This cover encloses the back, sides and top of a gel camera cabinet's steel chamber. Measure x from the centreline, y back from the steel front plate's front face and z up from the bench.

- Chamber: half width 197 up to z 540, leaning in to 121 at z 741; its back is at y 288.
- Front cover: its lip ends at y 0 and must hide this cover's front edge. Fixing blocks will be bonded inside the side walls near z 290 and 580.
- On top, a foam lens sleeve 70 mm across rises at (0, 135). An 8 mm lever at y 88 travels from x 50 to x −6 and must not touch the cover.
- Three camera cables, up to 4 mm thick, run down the back. They must not be crushed against a wall.
- Below, a service panel that reaches z 91 pulls out rearward.
- Limits: 700 wide; nothing behind y 370.
- Mains inside; wiped with 70% ethanol.
- Yearly need: 1,500.

A cover this deep could be bent from sheet metal or moulded, but a vacuum-formed ABS shell gives the curved shape from one modest tool at 1,500 a year. The flame-retardant grade suits the mains inside.

The mould pulls fore and aft, so all sides have 2° of draft. Over the 324 mm depth that costs 324 x tan 2° = 11 mm a side, and the chamber still fits. The wall is 3.5 mm. Edges at the back have a 15 mm radius, because sheet drawn this deep thins most at tight corners. The back is crowned both ways, which stiffens a large thin panel.

A groove 11 mm deep and 22 mm wide at its floor takes the three cables side by side, below the back's surface. The lens hole is 72 mm, 1 mm clear all round the sleeve. The lever's slot is 68 x 12 mm and leaves 2 mm at each end and side. The lower edge is cut at z 92, so the service panel passes beneath.

The model, in build123d:

```python
"""Rear shell, drawn as it lies in its mould: x runs towards the brief's -x, y is up from the bench,
and z runs back from 6 mm in front of the steel front plate's front face, so z is the brief's y + 6."""

import math
from build123d import *

CUT = Mode.SUBTRACT
REAR_WALL = 3.5
DRAFT = 2
RIM = 6
CROWN_ACROSS, CROWN_UP, CROWN_AT = 1500, 5000, 430  # every face is crowned both ways
BACK, BAND, GROOVE = 325, 330, 314  # z of the back, its two raised bands and the groove's floor, at the top of the crown
REAR_EDGE = 15
REAR_CORNER = 30
TOP, HOOD_TOP, SKIRT = 957, 762, 92
FLANK = (222, 50), (290, 430)  # the lower side wall
BULGE = ((288, 330), (305, 432), (204, 661))
ROOF = 740
LENS_Y = 135
SLEEVE = (70, 52, 26)
SHIFT = 56
LEVER_AT = (50, 88)


def at(x, y, z, way=(0, 0, 1), across=None):
    """A place whose z axis points along way: out of the work, for a screw."""
    return Location(Plane((x, y, z), x_dir=across, z_dir=way))


def hand(points, side):
    return [(side * p[0], *p[1:]) for p in points]


def both(half):
    return half + hand(half, -1)[::-1]


def box(x0, x1, y0, y1, r=0):
    return [(x0, y0, r), (x1, y0, r), (x1, y1, r), (x0, y1, r)]


def outline(points, grow=0):
    """A face through corners (x, y, radius); a point without a radius is the middle of an arc."""
    if sum(p[0] * q[1] - p[1] * q[0] for p, q in zip(points, points[1:] + points[:1])) < 0:
        points = points[:1] + points[:0:-1]
    ring = points + points[:1]
    wire = Wire([Edge.make_line(p[:2], q[:2]) if len(q) == 3 else Edge.make_three_point_arc(p[:2], q, ring[k + 2][:2])
                 for k, (p, q) in enumerate(zip(ring, ring[1:])) if len(p) == 3])
    face = Face(wire.offset_2d(grow, Kind.INTERSECTION) if grow else wire)
    for x, y, r in (p for p in points if len(p) == 3 and p[2]):
        face = face.fillet_2d(r + grow, [face.vertices().sort_by_distance((x, y, 0))[0]])
    return face


def slab(points, z0, z1, plane=Plane.XY, grow=0):
    return Solid.extrude(plane.offset(z0) * outline(points, grow), plane.z_dir * (z1 - z0))


def holes(places, d, long=16):
    return [p * Solid.make_cylinder(d / 2, long, Plane.XY.offset(-long / 2)) for p in places]


BACK_LEVEL = both([(*FLANK[0], REAR_CORNER), (*FLANK[1], 100), (193, 657, 100), (135, HOOD_TOP, REAR_CORNER)]), BACK, REAR_EDGE
BAND_LEVEL = [(16, BULGE[0][1], REAR_CORNER), (*BULGE[0], REAR_CORNER), (*BULGE[1], 150), (*BULGE[2], REAR_CORNER), (16, BULGE[2][1], REAR_CORNER)], BAND, REAR_EDGE, True
LEVER_SLOT = box(LEVER_AT[1] + RIM - 6, LEVER_AT[1] + RIM + 6, -LEVER_AT[0] - 6, SHIFT - LEVER_AT[0] + 6, 4)
HOOD_OPENINGS = [slab(LEVER_SLOT, ROOF, HOOD_TOP, Plane.ZX), *holes([at(0, HOOD_TOP, LENS_Y + RIM, (0, 1, 0))], SLEEVE[0] + 2, 40)]


def swept(section, height):
    """A section swept up the product along the crown."""
    axis = Axis((0, 0, height - CROWN_UP), (1, 0, 0))
    return Pos(0, CROWN_AT, 0) * Solid.revolve(Plane.XZ * outline(section), 16, axis).rotate(axis, -8)


def level(points, height, edge, inset):
    """One raised level of a cover: drafted, crowned and rounded. An inset of REAR_WALL gives its inside."""
    radius, reach = CROWN_ACROSS - inset, 400
    shoulder = height - CROWN_ACROSS + math.sqrt(radius**2 - reach**2)
    with BuildPart() as part:
        extrude(outline(points, -inset), amount=height + 1, taper=DRAFT)
        add(swept([(reach, -99, 0), (reach, shoulder, 0), (0, height - inset), (-reach, shoulder, 0), (-reach, -99, 0)], height), mode=Mode.INTERSECT)
        fillet(faces().filter_by(GeomType.TORUS).edges(), edge - inset)
    return part.part


def relief(levels, inset):
    with BuildPart() as part:
        for points, height, edge, *paired in levels:
            one = level(points, height, edge, inset)
            add([one, one.mirror(Plane.YZ)] if paired else one)
    return part.part


def rear_form(inset):
    half = 11 + 0.36 * inset
    with BuildPart() as part:
        add(level(*BACK_LEVEL, inset))
        add(swept(both([(half, GROOVE - inset, 8 + inset), (half + 30, GROOVE - inset + 25, 0)]), BACK), mode=CUT)  # the cables' groove
        fillet(edges(Select.NEW), 10 - inset)
        add(relief([BAND_LEVEL], inset))
    return part.part


with BuildPart() as shell:
    add(rear_form(0))
    add(rear_form(REAR_WALL), mode=CUT)
    add(slab(box(-400, 400, SKIRT, TOP), RIM + 0.3, 400), mode=Mode.INTERSECT)
    add(HOOD_OPENINGS, mode=CUT)

result = shell.part
```
